Plastic slats with pockets run along a track between two side plates. We need a strip that stops them from lifting on the upper run and from hanging on the return, where each weighs about 3 N. One goes on each long edge of the plates, so 80 a year.

Datum: track centre line, and halfway between the pulleys, which are at x = ±1,500. A plate's edge is 8 mm thick, from y = 100 to 108, with M4 threads along its middle at x = ±235, ±705, ±1,175 and ±1,440; expect some scatter in their pitch. The slats reach to y = 95, and their outer face runs 2.5 mm inside the plate's edge. Pockets stand on them, 84 mm to a side at the slat and 90 at their rim, 46 mm further out. Coming off a pulley, a slat can be up to 13 mm out of line. Dry, unlubricated.

The slats must be caught by their edges, in the few millimetres between plate and pocket. A 3 mm strip of 304, 20 wide, is screwed flat on the plate's edge and reaches in to y = 88. It covers 7 mm of the slat and leaves 3.3 to the pocket's side.

Both ends are bent outward by 20° over 50 mm. With the 2.5 mm of running room the mouth opens to 21 mm, enough for a slat that is 13 out of line, and it starts at x = ±1,520, over the pulleys. The pocket is wider up there, so the strip narrows by 3 mm toward its tips.

Eight round holes over 2,880 mm can't be relied on to meet tapped holes with some scatter. One round hole, at x = -235, places the strip; the other seven are slots of 4.5 x 7.5. Laser cutting and two bends make it without tooling.

CAD program (CadQuery, mm):

```python
"""Guide lip. The origin is on its sliding face, in the middle of its length and width: 98 from the track's centre line, which lies toward -Y. +Z points away from the slats."""

import math
import cadquery as cq

CLEAR = {3: 3.4, 4: 4.5, 5: 5.5, 6: 6.6, 8: 9, 10: 11, 12: 13.5}  # ISO 273 clearance holes
PLATE_T = 8
LIP_W = 20
LIP_T = 3
LIP_HALF, LIP_FLARE = 1470, (50, 20, 3)  # length and angle of a lip's mouth, 21 high, and its taper beside the pockets; a slat is in it before it leaves the pulley
ARM_SCREWS = (-1175, -705, -235, 235, 705, 1175)  # all but the two outermost
LIP_SCREWS = (-1440, *ARM_SCREWS, 1440)
LIP_FIXED, LIP_SLOT = ARM_SCREWS[2], 7.5  # one round hole places a lip; its other screws sit in slots of this length


def tan(degrees):
    return math.tan(math.radians(degrees))


def flared_strip(width, half, flare, angle, taper=0):
    """Along X, with its sliding face on z = 0; both ends are bent toward +Z as a lead-in."""
    rise = flare * tan(angle)
    c, s = math.cos(math.radians(angle)), math.sin(math.radians(angle))
    end = half + flare
    inner = half - LIP_T * tan(angle / 2)
    section = [
        (-end, rise), (-half, 0), (half, 0), (end, rise),
        (end - LIP_T * s, rise + LIP_T * c), (inner, LIP_T),
        (-inner, LIP_T), (-end + LIP_T * s, rise + LIP_T * c),
    ]
    strip = (
        cq.Workplane("XZ").polyline(section).close().extrude(width / 2, both=True)
        .edges("|Y and >>Z[1]").fillet(LIP_T)  # inside of the bends
        .edges("|Y and <Z").fillet(2 * LIP_T)  # outside of the bends
    )

    # The taper runs from the end of the bend to the mouth
    length = flare / c - 2 * LIP_T * tan(angle / 2)
    wedge = (
        cq.Workplane(cq.Plane(origin=(end, 0, rise), xDir=(c, 0, s), normal=(-s, 0, c)))
        .polyline([(0, -width / 2), (0, taper - width / 2), (-length, -width / 2)]).close()
        .extrude(LIP_T)
    )
    return strip.cut(wedge).cut(wedge.mirror("YZ"))


row = (LIP_W - PLATE_T) / 2
hole = cq.Workplane("XY").center(LIP_FIXED, row).circle(CLEAR[4] / 2).extrude(LIP_T)
slots = (
    cq.Workplane("XY")
    .pushPoints([(x, row) for x in LIP_SCREWS if x != LIP_FIXED])
    .slot2D(LIP_SLOT, CLEAR[4])
    .extrude(LIP_T)
)
lip = flared_strip(LIP_W, LIP_HALF, *LIP_FLARE).cut(hole).cut(slots)

result = lip
```
